This deck sits between a battery and the main circuit board of a desktop robot. It holds the board and keeps the two apart electrically.

Take the deck's centre as datum, x to the right, y to the rear.
- Posts clamp it from both sides at (±56, ±30): 4.7 mm across flats, joined by M3 studs, tightened to 0.1 N m.
- The board stands on four 10 mm posts with M3 threads at (±44, ±27.5).
- A battery lead of two 2 mm wires comes up near (36, 3) and needs room to bend towards the front.
- Two flat motor cables come up near y = 27, centred at x = ±7.5. Their 17 × 5.1 mm plugs go through before the deck is lowered.

A 40 N payload passes down through the corner posts, 10 N each; board and modules weigh under 90 g. The whole robot must stay under 1 kg. Dry rooms. We build 3,000 a year.

Insulation and low mass point to plastic. I use 3 mm cast acrylic in black: the blank weighs 118 × 66 × 3 mm × 1.19 g/cm³ = 28 g, against 63 g in aluminium.

The corners are the loaded places. A stud at 0.1 N m pulls about 170 N, and the post's face bears on roughly 10 mm², so the acrylic sees about 17 MPa. The payload adds 1 MPa. A higher torque would soon risk cracks, so the limit belongs on the assembly sheet.

Laser cutting suits a flat part full of openings and needs no tool. The battery lead gets a 32 × 14 mm slot at x = 38, long enough for the wires to bend forwards. A second slot at x = -38 makes the plate symmetrical, so either face can go up. The motor cables share a 30 × 6 mm slot at y = 27. Four spare 3.2 mm holes lie at (±45, ±19).

The part in CadQuery (millimetres):

```python
"""Middle plate."""

import cadquery as cq


def corners(x, y):
    return [(-x, -y), (x, -y), (x, y), (-x, y)]


DECK_L, DECK_W, DECK_T, DECK_R = 118, 66, 3, 3
M3_HOLE = 3.2
POSTS = corners(56, 30)
BOARD_HOLES = corners(44, 27.5)
SPARE_HOLES = corners(45, 19)
STRAP_SLOTS = [(0, -27), (0, 27)]
RIBBON_SLOT = (30, 6)
CABLE_SLOT, CABLE_SLOT_X = (32, 14), 38


def deck():
    return (
        cq.Workplane("XY")
        .box(DECK_L, DECK_W, DECK_T, centered=(True, True, False))
        .edges("|Z")
        .fillet(DECK_R)
        .faces(">Z")
        .workplane(origin=(0, 0, DECK_T))
        .pushPoints(POSTS)
        .hole(M3_HOLE)
    )


plate = (
    deck()
    .faces(">Z")
    .workplane(origin=(0, 0, DECK_T))
    .pushPoints(BOARD_HOLES + SPARE_HOLES)
    .hole(M3_HOLE)
    .pushPoints([(-CABLE_SLOT_X, 0), (CABLE_SLOT_X, 0)])
    .slot2D(*CABLE_SLOT, angle=90)
    .cutThruAll()
    .pushPoints([STRAP_SLOTS[1]])
    .slot2D(*RIBBON_SLOT)
    .cutThruAll()
)

result = plate
```
